Design the rear end piece of a servo motor, which supports the rear bearing and carries the encoder and its cover. Take the joint with the motor body as datum, rearward positive. The body is 111 mm square, with its corners notched to 35.7 mm from both axes and a 7 mm bevel inside each notch. It has a Ø102 bore, 7.5 mm deep, and four M5 screws that arrive at (29, 48) mm and its quarter turns and reach 8.5 mm in. The bearing, Ø40 × 12, lies from −5 to 7 mm, carries 230 N, and must slide under a 270 N wave spring (Ø32 to Ø39, 3 mm high) behind it without creeping round. A Ø14 shaft end passes through. The encoder's spring plate is screwed down with M3 at 30 mm either side of the axis, 19 mm back. The cover, bored Ø76, seats at 14 mm with four M2 screws at 42.5 mm radius, 51° above and below the horizontal. All joints are hose-proof. Yearly need: 20,000.

Thin walls with many bosses at this volume suit pressure die casting in A380, with 1° of draft outside and 2.5° on the cores. The inside is cored to a 4 mm web. That is too thin for the M2 threads, which are 6 mm deep, so the four ribs run at 51°, right under those screws. Pockets core out the thick rim between the M5 screws from the front, where the motor body hides them.

The bearing seat is Ø40.01, free enough for the spring to push the race forward. A groove in the seat takes an O-ring that grips the race and keeps it from creeping. The seat's floor at 10 mm backs the spring, and a Ø28 hole clears the shaft. Spigots of Ø101.97 in front and Ø75.97 behind carry O-ring grooves 1.2 mm deep, so 1.5 mm cord is squeezed by 20%. Two bosses 5 mm high bring the M3 threads up to the spring plate.

The model, in CadQuery:

```python
"""Rear shield."""

from math import asin, cos, degrees, radians, sin, tan
import cadquery as cq

FRAME = 111
TIE_X = 29
TIE_Y = 48
DRAFT, CORE_DRAFT = 1, 2.5  # degrees by which the casting's sides lean
WEB, RIB_W, CHAMBER_R = 4, 3.5, 48.2
NOTCH, NOTCH_BEVEL, NOTCH_R, LOBE_R = 35.7, 7, 3, 2
SHIELD_T = 14
BORE = 102
SPIGOT_L, COVER_SPIGOT_L, SPIGOT_PLAY, LEAD_IN = 7, 5, 0.03, 0.5
GROOVE_W = 2
GROOVE_DEPTH = 1.2
GROOVE_LAND = 1.5
TIE_THREAD = 10
REAR_BEARING = (17, 40, 12, 24.4)
BEARING_FIT = 0.01  # the bearing is free in its seat (H6)
REAR_SEAT_D = REAR_BEARING[1] + BEARING_FIT
REAR_HUB_D = 48
REAR_HUB_L = 5
SHAFT_HOLE = 28
TETHER_X = 30
REGISTER_D = 76
LUG_CIRCLE_R = 42.5
LUG_ANGLE = 51
LUG_THREAD = 6


def polar(r, angle):
    return r * cos(radians(angle)), r * sin(radians(angle))


def slope(depth, angle):
    return depth * tan(radians(angle))


def four_ways(points):
    """The points, and their copies at each quarter turn."""
    return [(x * c - y * s, x * s + y * c, *rest) for c, s in ((1, 0), (0, 1), (-1, 0), (0, -1)) for x, y, *rest in points]


TIES = four_ways([(TIE_X, TIE_Y)])
LUG_ANGLES = [LUG_ANGLE, 180 - LUG_ANGLE, 180 + LUG_ANGLE, -LUG_ANGLE]
LUGS = [polar(LUG_CIRCLE_R, a) for a in LUG_ANGLES]
TETHER_ENDS = [(TETHER_X, 0), (-TETHER_X, 0)]


def outline(points):
    """A polygon through (u, v); a third number rounds that corner."""
    corners = [p[:2] for p in points]
    sketch = cq.Sketch().polygon(corners + corners[:1])
    for u, v, radius in (p for p in points if len(p) == 3):
        sketch = sketch.reset().vertices(cq.selectors.NearestToPointSelector((u, v, 0))).fillet(radius)
    return sketch.reset()


def turned(points):
    """Half section through (r, z), revolved about the axis."""
    return cq.Workplane("XZ").placeSketch(outline(points)).revolve(360, (0, 0, 0), (0, 1, 0))


def spigot(bore, z, way, length=SPIGOT_L):
    """(r, z) from the root of a spigot over its O-ring groove to its chamfered tip."""
    r, floor, far = (bore - SPIGOT_PLAY) / 2, bore / 2 - GROOVE_DEPTH, length - GROOVE_LAND
    steps = [(r, 0), (r, far - GROOVE_W), (floor, far - GROOVE_W), (floor, far), (r, far), (r, length - LEAD_IN), (r - LEAD_IN, length)]
    return [(radius, z + way * s) for radius, s in steps]


def body_outline():
    half, bevel = FRAME / 2, NOTCH + NOTCH_BEVEL
    return outline(four_ways([(half, NOTCH, LOBE_R), (bevel, NOTCH, NOTCH_R), (NOTCH, bevel, NOTCH_R), (NOTCH, half, LOBE_R)]))


def bays(hub_d, rib_angles, depth):
    """What is cored out of an end shield between its ribs, above z = 0."""
    cored = []
    hub_r = hub_d / 2
    outer, inner = (degrees(asin(RIB_W / 2 / r)) for r in (CHAMBER_R, hub_r))
    for start, following in zip(rib_angles, rib_angles[1:] + rib_angles[:1]):
        end = start + (following - start) % 360
        middle = (start + end) / 2
        a, b = polar(CHAMBER_R, start + outer), polar(CHAMBER_R, end - outer)
        c, d = polar(hub_r, end - inner), polar(hub_r, start + inner)
        plan = (
            cq.Sketch()
            .arc(a, polar(CHAMBER_R, middle), b)
            .segment(b, c)
            .arc(c, polar(hub_r, middle), d)
            .segment(d, a)
            .assemble()
            .vertices()
            .fillet(2)
            .reset()
        )
        cored.append(cq.Workplane("XY").placeSketch(plan).extrude(depth, taper=CORE_DRAFT).faces(">Z").edges().fillet(1))
    return cored


def lobe_pockets():
    """Floors of the pockets that core out one side of the rear shield where the housing covers it."""
    inset = FRAME / 2 - 2.7
    return [
        outline([(inset, 14, 0.6), (inset, NOTCH - 3, 1), (41, NOTCH - 3, 1), (47.5, 23, 5), (50.8, 14, 0.6)]),
        outline([(14, inset, 0.6), (14, 50.8, 0.6), (TIE_X - 7, 47.8, 1), (TIE_X - 7, inset, 1)]),
    ]


def drilled_depth(pitch, depth):
    """Full-diameter depth of the core hole under a blind thread."""
    return depth + 2 * pitch


def tapped_hole(size, pitch, depth, way):
    """A blind tapped hole with its drill point, going up (way 1) or down (way -1) from z = 0."""
    core, drilled = (size - pitch) / 2, drilled_depth(pitch, depth)
    steps = [(0, 0), (size / 2, 0), (size / 2, depth), (core, depth), (core, drilled), (0, drilled + slope(core, 20))]
    return turned([(r, way * s) for r, s in steps])


floor, top, flare = SHIELD_T - WEB, SHIELD_T + COVER_SPIGOT_L, slope(SPIGOT_L, CORE_DRAFT)
seat, ring = REAR_SEAT_D / 2, REGISTER_D / 2 - WEB
shield = cq.Workplane("XY").placeSketch(body_outline()).extrude(SHIELD_T, taper=DRAFT)

# Ribbed inside, cover spigot and bosses for the tether
for bay in bays(REAR_HUB_D, LUG_ANGLES, floor):
    shield = shield.cut(bay)
bosses = (
    cq.Workplane("XY", origin=(0, 0, SHIELD_T))
    .pushPoints(TETHER_ENDS)
    .circle(5)
    .extrude(COVER_SPIGOT_L, taper=CORE_DRAFT)
)
shield = shield.union(
    turned([(ring - 2, SHIELD_T), (ring - 2, SHIELD_T - 1), (ring, SHIELD_T - 1),
            *spigot(REGISTER_D, SHIELD_T, 1, COVER_SPIGOT_L), (ring, top), (ring - flare, SHIELD_T, 1)])
).union(bosses)

# Bearing seat, spring seat, shaft hole and a groove for the O-ring that keeps the outer ring from creeping
bearing_seat = turned([(0, -REAR_HUB_L), (seat + LEAD_IN, -REAR_HUB_L), (seat, LEAD_IN - REAR_HUB_L), (seat, floor), (SHAFT_HOLE / 2, floor),
                       (SHAFT_HOLE / 2 + 0.2, SHIELD_T), (0, SHIELD_T)])
shield = shield.cut(bearing_seat).cut(cq.Workplane("XY").circle(seat + GROOVE_DEPTH).extrude(GROOVE_W))

# Cored lobes and tapped holes
for pocket_floor in lobe_pockets():
    pocket = (
        cq.Workplane("XY")
        .placeSketch(pocket_floor)
        .extrude(floor - 1, taper=-CORE_DRAFT)
        .mirror("XY")
        .translate((0, 0, floor - 1))
    )
    for angle in (0, 90, 180, 270):
        shield = shield.cut(pocket.rotate((0, 0, 0), (0, 0, 1), angle))
for places, z, way, size, pitch, depth in ((TIES, 0, 1, 5, 0.8, TIE_THREAD), (LUGS, SHIELD_T, -1, 2, 0.4, LUG_THREAD)):
    hole = tapped_hole(size, pitch, depth, way)
    for x, y in places:
        shield = shield.cut(hole.translate((x, y, z)))
shield = shield.cut(cq.Workplane("XY").pushPoints(TETHER_ENDS).circle(1.5).extrude(top + 1))

# Housing spigot and bearing hub; their walls run on into those of the bays, so the faces stay unmerged
hub_r = REAR_HUB_D / 2
housing_spigot = turned([(CHAMBER_R, 0), *spigot(BORE, 0, -1), (CHAMBER_R + flare, -SPIGOT_L)])
hub = turned([(0, 0), (hub_r, 0), (hub_r - slope(REAR_HUB_L, CORE_DRAFT), -REAR_HUB_L), (0, -REAR_HUB_L)]).cut(bearing_seat)
shield = shield.union(housing_spigot, clean=False).union(hub, clean=False)

result = shield
```
